A fixed axle holds the front wheel of a rubber track in its fork. It also draws the fork and the bearings' inner rings together into one stiff stack. Distances are from the wheel's centre plane.

- Fork arms: 12 mm thick, inner faces at 42 mm on each side, holes 30.2 mm.
- Bearings: 30 mm bore, centred at 22.5 mm on each side. Sleeves fill the gaps between bearings and arms.
- Worst load: 29 kN on the wheel, shared by both bearings.
- The axle is pushed in from the side and must come out again in a farm workshop. It must not spin while it is being tightened.
- The track's edges lie 150 mm out.
- Exposed to mud and water; 100 a year.

Each bearing passes 14.5 kN to an arm whose middle lies 25.5 mm further out. That is 370 N m, and on a 30 mm axle 140 MPa. C45 bar carries it.

The seat is ground to 29.98 mm, so it slides through the bearings without shake. It is 106 mm long, against 108 mm over the arms. It therefore ends 1 mm inside each arm, and the nuts clamp the arms and never a shoulder.

Both ends carry M24 × 2 threads with a relief groove. The axle is 182 mm long, which leaves room on each side for a 4 mm washer and a self-locking nut. With no head, it can go in or out from either side.

A 12 mm hexagon socket, 10 mm deep, in each end lets a key hold the axle while the nuts are run on. Blackening slows rust a little.

The part in build123d (millimetres):

```python
"""Idler axle."""

import math
from build123d import *

PLATE = 12
FORK_IN = 42
IDLER_AXLE_D, IDLER_AXLE_SEAT, IDLER_AXLE_END, IDLER_THREAD, IDLER_PITCH = 29.98, FORK_IN + PLATE - 1, 91, 24, 2
IDLER_SOCKET = (12, 10)  # hexagon socket in each end, which holds the axle while its nuts are run on
BROACH_PILOT, CHIP_ROOM = 0.3, 2  # of broached hexagon sockets


def half_section(*points, rounds=()):
    """Half of a round piece as (radius, height); rounds lists (corner's index, fillet radius)."""
    with BuildSketch(Plane.XZ) as sketch:
        Polygon(*points, align=None)
        for k, radius in rounds:
            fillet(sketch.vertices().sort_by_distance((*points[k], 0))[0], radius)
    return sketch.sketch


def both_ends(*points):
    """A profile that is the same either side of its middle, from the points of its upper half."""
    return [(r, -z) for r, z in reversed(points)] + list(points)


def thread_end(d, pitch, shoulder, end):
    """From a shoulder: DIN 76 relief, thread and lead-in chamfer."""
    root, relief = d / 2 - 0.75 * pitch, 2 * pitch
    return [(root, shoulder), (root, shoulder + relief), (d / 2, shoulder + relief + 0.75 * pitch), (d / 2, end - 0.75 * pitch), (root, end), (0, end)]


def hex_socket(flats, depth):
    """Broached down from z = 0, in a hole that is drilled on for the chips."""
    pilot, drilled = (flats + BROACH_PILOT) / 2, depth + CHIP_ROOM
    with BuildPart() as socket:
        revolve(half_section((0, 0), (pilot, 0), (pilot, -drilled), (0, -drilled - pilot * math.tan(math.radians(20)))), Axis.Z)
        with BuildSketch():
            RegularPolygon(flats / 2, 6, major_radius=False)
        extrude(amount=-depth)
    return socket.part


IDLER_AXLE_PROFILE = both_ends((IDLER_AXLE_D / 2, IDLER_AXLE_SEAT - 0.8), (IDLER_AXLE_D / 2 - 0.8, IDLER_AXLE_SEAT), *thread_end(IDLER_THREAD, IDLER_PITCH, IDLER_AXLE_SEAT, IDLER_AXLE_END))

with BuildPart() as axle:
    revolve(half_section(*IDLER_AXLE_PROFILE), Axis.Z)
    with Locations(Location((0, 0, IDLER_AXLE_END)), Location((0, 0, -IDLER_AXLE_END), (180, 0, 0))):
        add(hex_socket(*IDLER_SOCKET), mode=Mode.SUBTRACT)

result = axle.part
```
